We need the shaft for a servo motor that runs at up to 6000 rpm. Stations are in mm behind the mounting face.

- Output: 14 h6 from the tip at -30; key 5 x 5 x 14, keyway 3 deep and open at the tip; M5 thread, 8 deep.
- Oil seal for a 15 mm shaft: -2 to 5.
- Front bearing: 15 bore, 7 to 18, fitted from the front.
- Rotor core: 18.09 bore, 23 to 63, with a 3 mm wide key that reaches in to 7.9 mm from the axis; a 2 mm ring of 18 bore is pressed on at each end. All go on from the rear.
- Rear bearing: 12 bore, 70 to 78. Its inner ring is clamped by a sensor hub of 8 bore, over a shim that is picked from 0.2 to 0.8 mm. The hub is held by a central M3 screw and a 2 mm cross pin, which is at 81 with a 0.5 mm shim, in line with the core's key, and reaches in to 3 mm from the axis.

Loads: 245 N across at -25, 74 N along either way, a steady 100 N rearward, and 4.46 N m. Output runout within 0.02 mm. Quantity: 50,000 a year.

Diameters rise from both ends to a 20.5 mm collar, so the bearings and the rotor slide on from their own ends and meet shoulders. The front steps are 14 and 15 mm; the rear ones are 8, 12, 15 and 18 mm.

The side load bends the front journal with 245 N x 37.5 mm = 9.2 N m, which is 28 MPa at 15 mm diameter. Peak torque puts 4.46 / 0.007 = 637 N on the output key, about 22 MPa on the keyway's flank. C45 carries both easily, and it can be hardened where the seal's lip runs.

The shaft is turned and its keyways milled, then all seats are ground between centres to hold the runout. In a plain 90° countersink, 0.4 mm wide, a 60° centre would bear on the thread's edge. So the ends have 60° countersinks, 6.5 mm across at the tip and 4.5 mm at the rear, which give the centres a seat 0.75 mm wide round each thread. They leave 0.75 mm of steel under the output keyway and 0.55 mm under the cross pin's slot. The threads start 1.3 mm in and still reach 8 mm deep, which leaves 6.7 mm of thread at each end. Reliefs 0.2 mm deep let the wheel reach the shoulders. A taper from 14 to 15 mm leads the seal on. The rear journal ends 0.2 mm short of the bearing's face, so the hub clamps the ring and not the shaft.

CAD program (FreeCAD, mm):

```python
"""Shaft."""

import math
import FreeCAD as App
import Part
from FreeCAD import Vector

PILOT_H = 3
OUTPUT_D = 13.995
TIP_AT = -30
KEYWAY_W = 4.97  # P9
KEY_L = 14
KEYWAY_DEPTH = 3
TIP_THREAD = 5
TIP_THREAD_DEPTH = 8
LEAD_IN = 0.4
SLIP = 0.02  # a spigot's play, taken off the spigot
GRIP = 0.04  # interference of a press fit
PITCH = {2: 0.4, 2.5: 0.45, 3: 0.5, 5: 0.8}
DRILL_POINT = 140
DOWEL_D = 2
FRONT_BEARING = (15, 35, 11, 21.4)  # 6202
REAR_BEARING = (12, 28, 8, 17.1)  # 6001
FRONT_BEARING_AT = 7
REAR_BEARING_AT = 70
REAR_BEARING_END = REAR_BEARING_AT + REAR_BEARING[2]
JOURNAL_OVER = 0.005  # k5
STACK_AT = 23
STACK_L = 40
ROTOR_BORE = 18
ROTOR_KEY_W, ROTOR_KEY_DEPTH = 3, 1.3
BALANCE_T = 2
COLLAR_D = 20.5
REAR_SHOULDER_D = 15
STUB_D = 8
STUB_END = 83
RELIEF_W, RELIEF_DEPTH = 1.1, 0.2  # grinding reliefs
CENTRE_SEAT_W = 0.75  # of the 60 degree seats for the grinding centres, outside the threads
ROTOR_AT = STACK_AT - BALANCE_T
ROTOR_END = STACK_AT + STACK_L + BALANCE_T
COLLAR_AT = FRONT_BEARING_AT + FRONT_BEARING[2]
HUB_PIN_AT = 81
HUB_PIN_DEPTH = 1
HUB_THREAD = 3
HUB_TAP_DEPTH = 8


def lean(length, angle):
    return length * math.tan(math.radians(angle))


def tap_drill(thread):
    return round(thread - PITCH[thread], 2)


def drill_depth(thread, tap_depth):
    return tap_depth + 3 * PITCH[thread]


def half_section(points):
    """A section to revolve about z, from (r, z) corners."""
    corners = [Vector(r, 0, z) for r, z in points]
    return Part.Face(Part.makePolygon(corners + corners[:1]))


def revolved(points):
    return half_section(points).revolve(Vector(0, 0, 0), Vector(0, 0, 1), 360)


def blind_hole(d, depth, thread=0, tap_depth=0):
    """A drilled hole along +z from z = 0, with its point, and its thread if it has one."""
    mouth = [(thread / 2, 0), (thread / 2, tap_depth), (d / 2, tap_depth)] if thread else [(d / 2, 0)]
    return revolved([(0, 0), *mouth, (d / 2, depth), (0, depth + lean(d / 2, 90 - DRILL_POINT / 2))])


def tapped_hole(thread, tap_depth):
    return blind_hole(tap_drill(thread), drill_depth(thread, tap_depth), thread, tap_depth)


def centre_seat(thread, z, direction):
    r = thread / 2 + CENTRE_SEAT_W
    return Part.makeCone(r, 0, lean(r, 60), Vector(0, 0, z), Vector(0, 0, direction))


def keyway(floor, height, width, start, end):
    """A slot along z, from x = floor outwards; start and end are the centres of its round ends."""
    r = width / 2
    outline = [
        Part.LineSegment(Vector(floor, r, start), Vector(floor, r, end)),
        Part.Arc(Vector(floor, r, end), Vector(floor, 0, end + r), Vector(floor, -r, end)),
        Part.LineSegment(Vector(floor, -r, end), Vector(floor, -r, start)),
        Part.Arc(Vector(floor, -r, start), Vector(floor, 0, start - r), Vector(floor, r, start)),
    ]
    return Part.Face(Part.Wire([edge.toShape() for edge in outline])).extrude(Vector(height, 0, 0))


FRONT_JOURNAL_R = (FRONT_BEARING[0] + JOURNAL_OVER) / 2
REAR_JOURNAL_R = (REAR_BEARING[0] + JOURNAL_OVER) / 2
ROTOR_SEAT_R = (ROTOR_BORE + GRIP) / 2
STUB_R = (STUB_D - SLIP) / 2
REAR_JOURNAL_END = REAR_BEARING_END - LEAD_IN / 2  # short of the bearing's face, so that the hub clamps the inner ring
SHAFT_FRONT = [(OUTPUT_D / 2 - LEAD_IN, TIP_AT), (OUTPUT_D / 2, TIP_AT + LEAD_IN), (OUTPUT_D / 2, -PILOT_H), (FRONT_JOURNAL_R, 1.5 - PILOT_H),
               (FRONT_JOURNAL_R, COLLAR_AT), (COLLAR_D / 2 - LEAD_IN / 2, COLLAR_AT), (COLLAR_D / 2, COLLAR_AT + LEAD_IN / 2)]
SHAFT_REAR = [(STUB_R - LEAD_IN, STUB_END), (STUB_R, STUB_END - LEAD_IN), (STUB_R, REAR_JOURNAL_END), (REAR_JOURNAL_R - LEAD_IN, REAR_JOURNAL_END),
              (REAR_JOURNAL_R, REAR_JOURNAL_END - LEAD_IN), (REAR_JOURNAL_R, REAR_BEARING_AT), (REAR_SHOULDER_D / 2, REAR_BEARING_AT),
              (REAR_SHOULDER_D / 2, ROTOR_END + LEAD_IN), (ROTOR_SEAT_R - LEAD_IN, ROTOR_END + LEAD_IN), (ROTOR_SEAT_R, ROTOR_END), (ROTOR_SEAT_R, ROTOR_AT),
              (COLLAR_D / 2, ROTOR_AT)]
SHAFT_RELIEFS = [(FRONT_JOURNAL_R, COLLAR_AT - RELIEF_W), (ROTOR_SEAT_R, ROTOR_AT), (REAR_JOURNAL_R, REAR_BEARING_AT)]  # radius, front edge
ROTOR_KEYWAY_AT = STACK_AT - LEAD_IN  # centre of its round end
HUB_KEYWAY_AT, HUB_KEYWAY_W, HUB_KEYWAY_R = HUB_PIN_AT - LEAD_IN, DOWEL_D + 2 * SLIP, STUB_D / 2 - HUB_PIN_DEPTH - LEAD_IN / 2

shaft = revolved([(0, TIP_AT), *SHAFT_FRONT, *SHAFT_REAR[::-1], (0, STUB_END)])
for r, z in SHAFT_RELIEFS:
    shaft = shaft.cut(revolved([(r - RELIEF_DEPTH, z), (r + 1, z), (r + 1, z + RELIEF_W), (r - RELIEF_DEPTH, z + RELIEF_W)]))

key_reach = KEY_L - KEYWAY_W / 2
shaft = shaft.cut(keyway(OUTPUT_D / 2 - KEYWAY_DEPTH, 2 * KEYWAY_DEPTH, KEYWAY_W, TIP_AT - key_reach, TIP_AT + key_reach))
shaft = shaft.cut(keyway(ROTOR_BORE / 2 - ROTOR_KEY_DEPTH, 2 * ROTOR_KEY_DEPTH, ROTOR_KEY_W, ROTOR_KEYWAY_AT, REAR_BEARING_AT))
shaft = shaft.cut(keyway(HUB_KEYWAY_R, 2 * HUB_PIN_DEPTH, HUB_KEYWAY_W, HUB_KEYWAY_AT, 2 * STUB_END - HUB_KEYWAY_AT))

shaft = shaft.cut(tapped_hole(TIP_THREAD, TIP_THREAD_DEPTH).translated(Vector(0, 0, TIP_AT)))
shaft = shaft.cut(centre_seat(TIP_THREAD, TIP_AT, 1))

hub_hole = tapped_hole(HUB_THREAD, HUB_TAP_DEPTH)
hub_hole.Placement = App.Placement(Vector(0, 0, STUB_END), App.Rotation(Vector(1, 0, 0), 180))
shaft = shaft.cut(hub_hole)
shaft = shaft.cut(centre_seat(HUB_THREAD, STUB_END, -1))

result = shaft.removeSplitter()
Part.show(result)
```
